Children join our electronic modules face to face, and three of these parts in each output carry ground, signal and 5 V across. Magnets close the joint, so contact force must stay near 0.5 N each.

Zero is the mating face. The housing has a recess 1.0 mm deep and 1.6 mm wide for each contact, at 2.6 mm pitch. Behind it a groove 0.94 mm wide and 0.24 mm high runs back under the circuit board, whose underside is the groove's roof. Solder pads begin 5.4 mm back. The mating part is a flat metal face in the other module; the spring may rise up to 5.3 mm above the groove's floor, and must stand proud of the face when free.

The part is pushed in from the front and soldered afterwards. It must stay put through soldering and thousands of joinings. Current is up to 1.2 A, indoors. That makes 2.1 million a year.

At millions a year this is a strip stamping: 0.2 mm phosphor bronze, gold plated over nickel, one L-shaped piece that is spring, conductor and solder tail together.

The upright leaf is 1.3 mm wide and 5.2 mm high, with a 0.6 mm inside bend. It is drawn square, as it stands when mated; the bend is left open so that the free leaf stands 0.35 mm proud. At 0.5 N, estimated and to be measured, the leaf's root sees at most 6 x 0.5 x 5.2 / (1.3 x 0.2²) = 300 MPa. The same moment runs on into the tail, which is only 0.9 mm wide at the shoulder and sees the most: 6 x 0.5 x 5.2 / (0.9 x 0.2²) = 433 MPa. Spring-hard bronze yields at about 600 MPa, and bears both.

The tail narrows to 0.9 mm at 1.0 mm from the face. That step is a shoulder, which stops against the recess's floor and sets the depth. Just behind it two barbs widen the tail to 1.02 mm, 0.08 mm more than the groove, and hold it during soldering. The tail ends 6.8 mm back, so 1.4 mm of it lies on the pad, and its tip is narrowed to find the groove.

The model, in CadQuery:

```python
"""Contact. Its barbed tail is stitched into a groove up to its shoulder, and soldered under the board.
Free, an output's leaf stands 0.35 proud; mated, it presses with 0.5 N."""

import cadquery as cq

SNAP_T = 4.2
TONGUE_L = 3.2
BAY_DEPTH = SNAP_T - TONGUE_L
CONTACT_T = 0.2
CONTACT_W = 1.3
CONTACT_L = 6.8
CONTACT_H = 5.2
CONTACT_R = 0.6
TAIL_W = 0.9
BARB = 0.06
BARB_X = 1.8


def symmetric(half):
    """An outline from its half on +v."""
    return [*half, *[(u, -v) for u, v in reversed(half)]]


def angle_strip(length, height, t, radius, width):
    """Lies on z = 0 toward -x, and turns up at x = 0."""
    bend = radius + t
    return (
        cq.Workplane("XZ")
        .moveTo(-length, 0)
        .lineTo(-bend, 0)
        .tangentArcPoint((0, bend), relative=False)
        .lineTo(0, height)
        .lineTo(-t, height)
        .lineTo(-t, bend)
        .tangentArcPoint((-bend, t), relative=False)
        .lineTo(-length, t)
        .close()
        .extrude(width / 2, both=True)
    )


def tail_edge():
    """Half of a contact's tail, from its tip to its shoulder: distance from the mating face, half width."""
    half = TAIL_W / 2
    return [(CONTACT_L, half - 0.2), (CONTACT_L - 0.5, half), (BARB_X + 0.8, half), (BARB_X + 0.3, half + BARB), (BARB_X, half + BARB), (BARB_X - 0.1, half),
            (BAY_DEPTH, half), (BAY_DEPTH, CONTACT_W / 2)]


strip = angle_strip(CONTACT_L, CONTACT_H, CONTACT_T, CONTACT_R, CONTACT_W)
outline = (
    cq.Workplane("XY")
    .polyline(symmetric([(-x, y) for x, y in [*tail_edge(), (0, CONTACT_W / 2)]]))
    .close()
    .extrude(CONTACT_H)
)
contact = strip.intersect(outline)

result = contact
```
